- Two such hoops, one high and one low, stiffen the round casing of a tilting wok. Between them they hold the bars that carry its pivots.
- Datum: the wok's axis; angles from the pivot line.
- Outside: a 2 mm band, 450 mm inside, to which the ring is welded.
- Inside: the wok, 406 across, with a 6 mm fillet where its flange begins, 2 mm above the upper ring.
- Six 4 mm tie rods pass through both rings on a 432 circle, the first at 30°. Each pulls with about 450 N.
- Pivot bars: 76 wide, flat, from 209.5 to 221.5 off the axis at 0° and 180°. Their ends are welded to the rings.
- Steam, splashes and heat from a wok at 300 °C.
- Yearly need: 600.

The ring must give the pivot bars a full seat and still let the wok through. Cut from 208 to 224.9 mm radius, it covers the bars' 209.5 to 221.5, and clears the wok's wall by 5. At the flange's fillet 1.9 remain. Outside, 0.1 of play lets it slip into the band before welding.

It is flat, so it is laser-cut from 6 mm 304, the same steel as the band, and then drilled. The six holes are 4.5 for the 4 mm rods. Starting at 30° keeps all of them clear of the bars.

Its thickness follows from the ties. Each pulls 8.9 mm inside the welded edge: 450 × 8.9 = 4.0 N m. If 20 mm of ring carries it, the section is 20 × 6² / 6 = 120 mm³, and the stress 33 MPa. High and low ring are alike, so the holes line up.

The model, in FreeCAD:

```python
"""Shroud ring."""

from math import cos, radians, sin

import FreeCAD as App
import Part
from FreeCAD import Vector

CLEAR = {3: 3.4, 4: 4.5, 5: 5.5, 6: 6.6, 8: 9.0}  # ISO 273 medium


def polar(r, angle):
    return r * cos(radians(angle)), r * sin(radians(angle))


def bolt_circle(pcd, count=4, first=45):
    return [polar(pcd / 2, first + k * 360 / count) for k in range(count)]


SHROUD_R = 227
BAND_T = 2
RING_IN = 208
RING_T = 6
RING_HOLES = bolt_circle(432, 6, 30)

hoop = Part.makeCylinder(SHROUD_R - BAND_T - 0.1, RING_T)
cuts = [Part.makeCylinder(RING_IN, RING_T)]
for x, y in RING_HOLES:
    cuts.append(Part.makeCylinder(CLEAR[4] / 2, RING_T, Vector(x, y, 0)))
hoop = hoop.cut(cuts)

result = hoop
Part.show(result)
```
